- Rear skin of a snake robot's head, over circuit boards and wiring. It must lift off for service.
- Datum: nose panel and the top face of the head's base.
- It stands on the base, which is 61.5 mm out at its widest and ends 136.5 mm back.
- Cheek panels cover the flanks ahead of it to 84 mm back. Above them arched brows, of 26.3 mm outer radius, should overlap its front corners. Nose panel, cheeks and brows lift off together, before it.
- Two buttons come up through the crown 99 mm back and 13 mm either side; their caps are 8 mm long, 9 mm wide and reach 72 mm up.
- A range sensor looks out of each flank, 114 mm back and 6.5 mm up: face 29.5 × 13 mm, 3.2 mm ear holes 37 mm apart. Each sensor's front ear has a fixed post behind it.
- A sensor lead comes down at the front edge, on the centre line.
- Behind, a neck cover swings to 55 mm from the centre line and must pass inside.
- Light touches only; one a year.

One sheet can cover all this if it bends in one direction only. It is 1 mm ABS, laser-cut flat and rolled warm into an arch on upright flanks.

The arch runs from 67 mm back to the end of the base. Its half width is 58 mm in front and 57.5 mm behind, so the inside at the rear, 56.5 mm, lets the neck cover in. The crown rises from 69 to 74 mm.

The front corners are cut round the cheeks, and run 2.5 mm under the brows. The cheeks' rear edges lean forward, so the seam behind them widens from 2.4 mm at the base to 3.9 mm at 20 mm up. A cross slot of 11 × 37 mm leaves the button caps at least 0.7 mm, at the sheet's inner edge. A notch 4.5 mm deep and 8 mm wide takes the lead.

Each flank has a notch open at the bottom, 29.9 mm wide, so the hood also drops over a sensor. The screws through the sensors' front ears hold the hood to the posts; it needs no others. As the brows lie over its corners, it lifts only once they are off with the cheeks and nose panel.

The part in CadQuery (millimetres):

```python
"""Hood. x runs back from the nose panel, and z is the height over the ground: the top face of the head's base is at 25."""

from math import atan2, cos, degrees, radians, sin, tan
import cadquery as cq

THICK_BOARD = 6
SKIN = 1
INSIDE_R = 2
M3_CLEAR = 3.2
BASE_Z = 19
BASE_TOP = BASE_Z + THICK_BOARD
BASE_HEEL = (136.5, 58.5)
CHEEK_X, CHEEK_Y, CHEEK_SPLAY, CHEEK_L = 12.5, 35.3, 18, 75  # its front edge, and its angle in plan
CHEEK_TOP = (45.5, 63)
CHEEK_R = 26.3
HOOD_START, HOOD_END = 67, BASE_HEEL[0]
HOOD_FRONT, HOOD_REAR = (58, 94), (57.5, 99)  # half width and crown
HOOD_SPLAY = degrees(atan2(HOOD_FRONT[0] - HOOD_REAR[0], HOOD_END - HOOD_START))
HOOD_LAP = 2.5  # under the brow
HOOD_NOTCH, HOOD_NOTCH_W = 4.5, 8  # for the sensor lead at the front edge
HOOD_SEAM, HOOD_SEAM_Z = 2, 45  # the gap behind a cheek's lower corner, and how high the hood's edge runs upright
CROWN_X = 99
CROWN_SLOT_L = 11
CROWN_SLOT_W = 37
FLANK_SENSOR_X = 114
SENSOR_W = 29.5
SENSOR_H = 13
SENSOR_HOLES = 37
SENSOR_Z = BASE_TOP + SENSOR_H / 2
SENSOR_PLAY = 0.4

SIDES = (-1, 1)  # left, right

LEFT_CHEEK = cq.Plane(
    origin=(CHEEK_X, -CHEEK_Y, 0),
    xDir=(cos(radians(CHEEK_SPLAY)), -sin(radians(CHEEK_SPLAY)), 0),
    normal=(-sin(radians(CHEEK_SPLAY)), -cos(radians(CHEEK_SPLAY)), 0),
)  # x along the cheek, y up, z outward


def sensor_place(side):
    """A fixed range sensor: z looks out, y is up, the ears lie against the inside of the skin."""
    out = cq.Vector(sin(radians(HOOD_SPLAY)), side * cos(radians(HOOD_SPLAY)), 0)
    half = HOOD_FRONT[0] - (FLANK_SENSOR_X - HOOD_START) * tan(radians(HOOD_SPLAY))
    origin = cq.Vector(FLANK_SENSOR_X, side * half, SENSOR_Z) - out * SKIN
    return cq.Plane(origin=origin, xDir=cq.Vector(0, 0, 1).cross(out), normal=out)


def thickened(face, inside, depth=SKIN):
    """Sheet with square-cut edges, laid on the side of the face that looks toward the point inside."""
    inward = face.normalAt().dot(inside - face.Center()) > 0
    sheet = face.thicken(depth if inward else -depth)
    return cq.Solid.makeSolid(sheet.Shells()[0])


HEAD_MIDDLE = cq.Vector(80, 0, 50)


def sensor_notch(side):
    """The notch and the two screw holes that a range sensor takes in the skin."""
    return (
        cq.Workplane(sensor_place(side))
        .moveTo(0, -SENSOR_H / 2)
        .rect(SENSOR_W + SENSOR_PLAY, 2 * SENSOR_H + SENSOR_PLAY)
        .extrude(3 * SKIN, both=True)
        .pushPoints([(ear * SENSOR_HOLES / 2, 0) for ear in SIDES])
        .circle(M3_CLEAR / 2)
        .extrude(3 * SKIN, both=True)
    )


def hood_form():
    """The hood's outside as a solid: an arch on upright flanks, rising and narrowing to the rear."""
    arches = []
    for x, (half, crown) in ((HOOD_START, HOOD_FRONT), (HOOD_END, HOOD_REAR)):
        spring = crown - half
        arches.append(
            cq.Workplane("YZ", origin=(x, 0, 0))
            .moveTo(-half, spring)
            .lineTo(-half, BASE_TOP)
            .lineTo(half, BASE_TOP)
            .lineTo(half, spring)
            .threePointArc((0, crown), (-half, spring))
            .close()
            .val()
        )
    return cq.Workplane(obj=cq.Solid.makeLoft(arches, True))


faces = hood_form().faces().filter(lambda f: f.normalAt().z > -0.5 and abs(f.normalAt().x) < 0.5).vals()
along, z = CHEEK_TOP
left = (
    cq.Workplane(LEFT_CHEEK)
    .polyline([
        (0, 0),
        (CHEEK_L + HOOD_SEAM, 0),
        (CHEEK_L + HOOD_SEAM, HOOD_SEAM_Z),
        (along + CHEEK_R - HOOD_LAP - 1, z),
        (0, z),
    ])
    .close()
    .extrude(45, both=True)
    .moveTo(along, z)
    .circle(CHEEK_R - HOOD_LAP)
    .extrude(45, both=True)
)
crown_slot = cq.Workplane("XY", origin=(CROWN_X, 0, HOOD_REAR[1])).box(CROWN_SLOT_L, CROWN_SLOT_W, 40)
lead_notch = (
    cq.Workplane("XY", origin=(HOOD_START, 0, HOOD_FRONT[1]))
    .box(2 * HOOD_NOTCH, HOOD_NOTCH_W, 40)
    .edges("|Z")
    .fillet(INSIDE_R)
)
openings = [tool.val() for tool in (left, left.mirror("XZ"), crown_slot, lead_notch)]
surface = [piece for face in faces for piece in face.cut(*openings).Faces()]

hood = cq.Workplane("XY").newObject([thickened(face, HEAD_MIDDLE) for face in surface]).combine()
for side in SIDES:
    hood = hood.cut(sensor_notch(side))

result = hood
```
